A toy grabber's head sits in a cup at the end of its shaft. The shaft carries half of the cup, and this piece closes the other half. 100,000 are needed each year.

Datum: rim of the cup at y = 0, seam at z = 0.

- Shaft half, to be matched at the seam: ring 47 mm across to y = 9.5, then a block 40 wide to y = 21.
- Its bosses, 5.2 mm in diameter at (±14, 14), stand 2.6 past the seam and take 2.6 x 8 pan-head screws with 4.9 mm heads. The buyer drives them from outside.
- Hub inside: a step 43.5 across to y = 7.3, then a neck 18.5 across to y = 19.2, with side straps 36.4 wide overall that reach 1 mm past the seam.
- A half-round rod, 15 mm across, slides out at the far end on this piece's side of the seam; the shaft is the other half of the round.
- The hub pushes on the rim along Y. Take up to half of 100 N.
- No sharp edges.

The collar continues the shaft's half cup, so its outline at the seam is given. What remains is how it passes load and locates itself.

It is a shell of ABS, 1.5 mm thick, moulded with a straight pull from the seam. Two screw seats are tied to its side walls and go over the shaft's bosses with 0.25 mm a side. The screws have only 0.15 mm a side in their 2.9 mm holes, so they meet the collar before the bosses do. Up to 50 N on the rim then passes into the screws, 25 N each. That is 25 / (2.6 x 1.5) = 6.4 MPa on average on the plastic beside them, where ABS yields at about 40. Should their threads bite in by 0.1 mm, the bosses take over.

The seats end 1.25 mm from the seam, so they stay 0.25 mm clear of the hub's straps. Screw heads sink into 5.4 mm counterbores and bear on 1.5 mm of plastic.

The rod's way out is 15.5 mm across. Outside edges are rounded by 1 mm on the ring and 1.6 on the block.

The model, in build123d:

```python
"""Collar. X across, Y along the stem from its rim, Z toward its outside."""

import functools
import math
from build123d import *

WALL = 1.5
RIB = 1.1
DRAFT = 1  # degrees
PLAY = 0.25  # a side, between pieces that slide
CLEAR_D, COUNTERBORE_D = 2.9, 5.4
BOSS_PROUD = 2.6
BOSS_SEAT_D = 5.7
SCREW_SEAT = BOSS_PROUD + WALL
SOCKET_R = 10.5
BAR_D = 15
CUP_D, CUP_RING_L, CUP_L, CUP_BLOCK_W, CUP_BLOCK_H, CUP_BULGE_R = 47, 9.5, 21, 40, 7.5, 13
CUP_RING_EDGE_R, CUP_BLOCK_EDGE_R, CUP_BLEND_R = 1, 1.6, 3
CUP_SCREW_X, CUP_SCREW_Y = 14, 14
CUP_SCREWS = [(x, CUP_SCREW_Y) for x in (-CUP_SCREW_X, CUP_SCREW_X)]
STRAP_T = 2
FAR = 300  # longer than any piece


def rounded(corners):
    """A polygon whose corners (x, y, radius) are rounded."""
    with BuildSketch() as shape:
        Polygon(*[corner[:2] for corner in corners], align=None)
        for x, y, radius in corners:
            if radius:
                fillet(shape.vertices().sort_by_distance((x, y, 0))[0], radius)
    return shape.sketch


def counter_clockwise(corners):
    """The corners in counter-clockwise order."""
    area = sum(a[0] * b[1] - b[0] * a[1] for a, b in zip(corners, corners[1:] + corners[:1]))
    return corners if area > 0 else corners[::-1]


def strip(width, y0, y1, x=0, radius=0):
    """A rectangle about x, from y0 to y1."""
    return rounded([(x - width / 2, y0, radius), (x + width / 2, y0, radius), (x + width / 2, y1, radius), (x - width / 2, y1, radius)])


def drafted(sketch, start, end, angle=DRAFT):
    """The sketch drawn along Z from start to end, narrowing as it goes; a negative angle widens it."""
    way = (0, 0, math.copysign(1, end - start))
    with BuildPart() as prism:
        extrude(Pos(0, 0, start) * sketch, abs(end - start), dir=way)
        draft([face for face in prism.faces() if abs(face.normal_at().Z) < 0.5], Plane((0, 0, start), z_dir=way), angle)
    return prism.part


def cone(diameter, start, end, angle=DRAFT):
    """A round pin along Z that has its diameter at start and narrows toward end; a negative angle widens it."""
    radii = [diameter / 2, diameter / 2 - abs(end - start) * math.tan(math.radians(angle))]
    with BuildPart() as pin:
        with Locations((0, 0, (start + end) / 2)):
            Cone(*(radii if end > start else radii[::-1]), abs(end - start))
    return pin.part


def bar(radius, y0, y1):
    """A round bar along Y."""
    with BuildPart() as body:
        with BuildSketch(Plane.XZ.offset(-y1)):
            Circle(radius)
        extrude(amount=y1 - y0)
    return body.part


def arched(plan, section, angle=DRAFT):
    """What lies both over a drafted plan and under a section that runs along Y."""
    with BuildPart() as body:
        add(drafted(plan, 0, section.bounding_box().max.Y + 1, angle))
        extrude(Plane.XZ * section, FAR, both=True, mode=Mode.INTERSECT)
    return body.part


def saddle(height, radius, blend=1):
    """Section of a flat plate with a round bulge in its middle."""
    with BuildSketch() as section:
        Rectangle(FAR, 2 * height)
        Circle(radius)
        fillet([v for v in section.vertices() if abs(v.X) < radius], blend)
    return section.sketch


def eased(body, radius):
    """The half body with its sharp outside edges above the seam rounded."""
    def sharp(edge):
        middle = edge.position_at(0.5)
        normals = [face.normal_at(middle) for face in body.faces() if any(edge.is_same(e) for e in face.edges())]
        return middle.Z > 0.1 and len(normals) == 2 and normals[0].get_angle(normals[1]) > 60
    return body.fillet(radius, [edge for edge in body.edges() if sharp(edge)])


@functools.cache
def cup(inset=0):
    """Half of the cup from its rim at y = 0, or with an inset the room inside it, which runs out past the rim."""
    with BuildSketch() as ring:
        Circle(CUP_D / 2 - inset)
    with BuildPart() as body:
        for plan, section in ((strip(CUP_D + 4, -4 * bool(inset), CUP_RING_L - inset), ring.sketch),
                              (strip(CUP_BLOCK_W - 2 * inset, CUP_RING_L / 2, CUP_L - inset), saddle(CUP_BLOCK_H - inset, CUP_BULGE_R - inset, CUP_BLEND_R + inset))):
            add(arched(plan, section) if inset else eased(arched(plan, section), CUP_RING_EDGE_R if section is ring.sketch else CUP_BLOCK_EDGE_R))
    return body.part


def screw_hole():
    """Counterbore and clearance hole for a screw that enters from +Z and bears at SCREW_SEAT."""
    with BuildPart() as hole:
        add(cone(COUNTERBORE_D, SCREW_SEAT, SOCKET_R, -DRAFT))
        add(cone(CLEAR_D, BOSS_PROUD - 0.1, SCREW_SEAT, -DRAFT))
    return hole.part


pad, side = COUNTERBORE_D / 2 + RIB + 0.2, CUP_BLOCK_W / 2 - WALL / 2
with BuildPart() as collar:
    add(cup())
    add(cup(WALL), mode=Mode.SUBTRACT)
    # two screw seats, tied to the side walls, that go over the stem's bosses as far as the hub's straps
    for x, y in CUP_SCREWS:
        near, far = x - math.copysign(pad, x), math.copysign(side, x)
        plan = rounded(counter_clockwise([(near, y - pad, pad - 0.5), (far, y - pad, 0), (far, y + pad, 0), (near, y + pad, pad - 0.5)]))
        add(drafted(plan, CUP_BLOCK_H - WALL / 2, STRAP_T / 2 + PLAY))
    with Locations(*CUP_SCREWS):
        add(cone(BOSS_SEAT_D, 0, BOSS_PROUD), mode=Mode.SUBTRACT)
        add(screw_hole(), mode=Mode.SUBTRACT)
    add(bar(BAR_D / 2 + PLAY, CUP_L - 2 * WALL, CUP_L + 1), mode=Mode.SUBTRACT)

result = collar.part
```
